Keep rain and dust out of a drone's hub where its flat, 2 mm thick underside plate meets the shell. The shell's flange has a groove 3.4 mm wide and 1.33 mm deep. Its outer wall runs 0.3 mm outside the polygon through (±137, ±27), (±138.5, ±79.5), (±109, ±139) and (±42, ±186.5) mm, measured from the hub's centre. Eight M3 screws in plastic bosses draw the plate flat against the flange. Two M4 eye bolts at (±130, 0) mm also clamp it, against metal spacers that stand in slots through the flange. The slots end at x = ±134.5 mm and open the groove's inner wall there for about 5 mm. The plate comes off for service, and the seal should stay on the shell. The yearly need is 60.

The plate is thin and held at only ten points over a seal about 1,080 mm long, so the seal must close under little force. Closed-cell foam does that; a solid rubber cord would bow the plate between screws.

I cut it from 2 mm self-adhesive sheet. In a groove 1.33 mm deep it is squeezed by a third when the plate touches the flange. At about 0.05 MPa the 2.8 mm wide strip needs some 150 N in all, or about 15 N at each of the ten points.

The width leaves 0.3 mm to each wall of the groove, room to lay it in and to spread. At the two slots its inner edge overhangs by 0.3 mm, and the other 2.5 mm still lies on the groove's floor and seals. It is one closed frame, without a joint that could leak. Laser cutting needs no die, which 60 a year would not repay.

CAD program (build123d, mm):

```python
"""Belly gasket."""

from build123d import *

def all_round(quarter):
    """The whole outline, anticlockwise, from its quarter."""
    half = quarter + [(-x, y) for x, y in quarter[::-1]]
    return half + [(-x, -y) for x, y in half]


def inset(outline, by):
    """An anticlockwise outline with every side moved inward."""
    points, moved = [Vector(p) for p in outline], []
    for before, here, after in zip(points[-1:] + points[:-1], points, points[1:] + points[:1]):
        m, n = (Vector(-way.Y, way.X).normalized() for way in (here - before, after - here))
        moved.append(tuple(here + (m + n) * (by / (1 + m.dot(n))))[:2])
    return moved


BELLY_SEAL = (all_round([(137, 27), (138.5, 79.5), (109, 139), (42, 186.5)]), 2.8, 2)
HUB = Location()


def section(points, z, r=0, on=HUB):
    with BuildSketch(Plane(on).offset(z)) as outline:
        Polygon(*points, align=None)
        if r:
            fillet(outline.vertices(), r)
    return outline.sketch


def prism(points, z0, z1, r=0, on=HUB, mode=Mode.ADD):
    extrude(section(points, z0, r, on), z1 - z0, dir=Plane(on).z_dir, mode=mode)


def gasket(outline, width, thickness):
    with BuildPart() as frame:
        prism(outline, 0, thickness, r=width + 1)
        prism(inset(outline, width), 0, thickness, r=1, mode=Mode.SUBTRACT)
    return frame.part


result = gasket(*BELLY_SEAL)
```
